Background: a bench cutter parts DIN rail between two dies. This is the one that stands still and holds the length the user keeps.

Requirements, from the lower corner at the pivot end:
- Pass IEC 60715 TH 35-7.5 rail, crown up: 35 wide, 27 across the hat, 7.1 to 7.5 high, 1 mm thick. The rail's centre is at x 60 and its underside at height 17. It should be easy to feed in by hand.
- Stand on a flat ledge, against a 9 mm wall that reaches up to height 17. The shear plane is 13 mm from that wall.
- Take an 8 mm pivot bolt at (10, 8).
- Be held through the wall at (37.5, 10.5) and (75.5, 10.5).
- Resist 7 kN of cutting force; the other die passes 0.1 mm away.
- Allow regrinding.
- 1,500 a year.

The edge must stay sharp against steel rail and be ground again, so the die is O1 tool steel, hardened right through, with a ground shear face.

The slot follows the hat and is 1.6 mm wide, 0.3 mm more than the rail on each side. Rails at both height limits still pass, with 0.4 mm of play. A slot that narrow is hard to mill through 13 mm, so a recess 40 mm wide and 6 mm deep on the entry side leaves only 7 mm to cut. The recess has 1 mm corner radii, to avoid cracks in the quench. It leaves a tongue standing, 24.4 mm wide and 6.3 mm high. The rail's hat rides over this and is led into the slot.

The die is 100 × 40 mm. Two M6 threads take the screws from the wall. They are tapped while the steel is soft and plugged for hardening.

The model, in OpenSCAD:

```openscad
// Fixed die.

$fn = 96;
eps = 0.01;

RAIL_W = 35;
RAIL_H = 7.3;
RAIL_HAT = 27;
RAIL_T = 1;
RAIL_PLAY = 0.3;
SLOT_W = RAIL_T + 2 * RAIL_PLAY;  // milled with round ends, not wire-cut
TONGUE_W = RAIL_HAT - 2 * (RAIL_T + RAIL_PLAY);
TONGUE_H = RAIL_H - RAIL_T;
TONGUE_R = 0.6;  // they clear the rail's bends
ROOT_R = 2.1;
DIE_L = 100;
DIE_T = 13;
DIE_CORNER = 0.8;
DIE_H = 40;
PIVOT = [10, 8];
PIVOT_D = 8;
SLOT_AT = [60, 17];
RECESS_W = 40;
RECESS_DEPTH = 6;
RECESS_R = 1;
DIE_SCREWS = [[37.5, 10.5], [75.5, 10.5]];
MARK_H = 10;  // a dimple in the die's front end
MARK_D = 1.5;
MARK_DEPTH = 0.5;

function reversed(points) = [for (i = [len(points) - 1 : -1 : 0]) points[i]];

function arc(centre, r, start, end) =
    let (n = ceil($fn * abs(end - start) / 360))
    [for (i = [0 : n])
        let (a = start + (end - start) * i / n)
        centre + r * [cos(a), sin(a)]];

// A line that runs over the tongue at this distance, from one flange of the rail to the other.
function hat_line(out) =
    let (
        web = TONGUE_W / 2 + out,
        low = out,
        high = TONGUE_H + out,
        root = ROOT_R - out,
        top = TONGUE_R + out,
        left = concat(
            arc([-web - root, low + root], root, -90, 0),
            arc([-web + top, high - top], top, 180, 90)
        )
    )
    concat(left, [for (p = reversed(left)) [-p.x, p.y]]);

module slot() {
    // straight lines and tangent arcs take turns, round both ends too
    translate([SLOT_AT.x, SLOT_AT.y, -eps])
        linear_extrude(DIE_T - RECESS_DEPTH + RECESS_R + eps)
            polygon(concat(
                hat_line(0),
                arc([RAIL_W / 2, SLOT_W / 2], SLOT_W / 2, -90, 90),
                reversed(hat_line(SLOT_W)),
                arc([-RAIL_W / 2, SLOT_W / 2], SLOT_W / 2, 90, 270)
            ));
}

// The recess leaves the tongue standing, which leads the rail into the slot.
module recess() {
    side = RECESS_W / 2;
    back = DIE_H - SLOT_AT.y + 2 * RECESS_DEPTH;

    translate([SLOT_AT.x, SLOT_AT.y, 0])
        intersection() {
            linear_extrude(DIE_T + eps)
                polygon(concat(
                    arc([-side + ROOT_R, ROOT_R], ROOT_R, 180, 270),
                    hat_line(0),
                    arc([side - ROOT_R, ROOT_R], ROOT_R, -90, 0),
                    [[side, back], [-side, back]]
                ));
            // the recess, with round corners for the quench
            translate([0, 0, DIE_T])
                rotate([90, 0, 0])
                    linear_extrude(2 * DIE_H, center = true)
                        hull()
                            for (x = [-1, 1], z = [-1, 1])
                                translate([x * (side - RECESS_R), z * (RECESS_DEPTH - RECESS_R)])
                                    circle(RECESS_R);
        }
}

module mark() {
    translate([-eps, MARK_H, DIE_T / 2])
        rotate([0, 90, 0])
            cylinder(h = MARK_DEPTH + eps, d = MARK_D);
}

module hole(at, d) {
    translate([at.x, at.y, -eps])
        cylinder(h = DIE_T + 2 * eps, d = d);
}

// The shear face is z = 0
module die() {
    difference() {
        linear_extrude(DIE_T)
            hull() {
                translate([DIE_CORNER, 0])
                    square([DIE_L - 2 * DIE_CORNER, DIE_H]);
                translate([0, DIE_CORNER])
                    square([DIE_L, DIE_H - 2 * DIE_CORNER]);
            }
        hole(PIVOT, PIVOT_D);
        for (at = DIE_SCREWS)
            hole(at, 6);  // M6
        slot();
        recess();
        mark();
    }
}

die();
```
